The deck frame of a small tracked carrier has cross members 40 mm square, with 450 mm clear between their faces. Your part links two of them along the deck's edge. The deck plate lies on its top, level with the cross members, and nothing may hang below them. From the machine's centre line, the ends of the drive's two bearers meet your part at 230 mm, and the running track's edge is at 292 mm. Through the bearers comes a 228 N m couple about a crosswise axis, near mid-length. Separately, allow a careless 1,470 N resting at the middle. 480 pieces a year, washed and rained on.

Between bearers and track there are 62 mm, and the track needs air. A 40 mm wide member leaves 22 mm, and 40 mm is also the height between deck and underside. So it is 40 x 40 x 2 square tube in S235.

The resting load governs. As a simple beam, 1,470 x 450 / 4 = 165 N m on about 3,470 mm³ gives 48 MPa. The drive's couple gives less, as it enters near the middle and splits toward both ends. An angle would be cheaper, but it is weak in twist, and this frame twists on rough ground.

The piece is a plain 450 mm length with square-sawn ends and no holes. It butts between the cross members, where welds close both ends, so no plugs are needed.

The part in CadQuery (millimetres):

```python
"""Long side tube."""

import cadquery as cq

TUBE, TUBE_WALL, TUBE_R = 40, 2, 4
CROSS_YS = (150, 640, 1130)


def square_tube(size, wall, radius, length):
    """Square tube along z, centred on its length."""
    inner = size - 2 * wall
    outside = cq.Workplane("XY").box(size, size, length).edges("|Z").fillet(radius)
    inside = cq.Workplane("XY").box(inner, inner, length).edges("|Z").fillet(radius - wall)
    return outside.cut(inside)


LONG_TUBE_L = CROSS_YS[1] - CROSS_YS[0] - TUBE

result = square_tube(TUBE, TUBE_WALL, TUBE_R, LONG_TUBE_L)
```
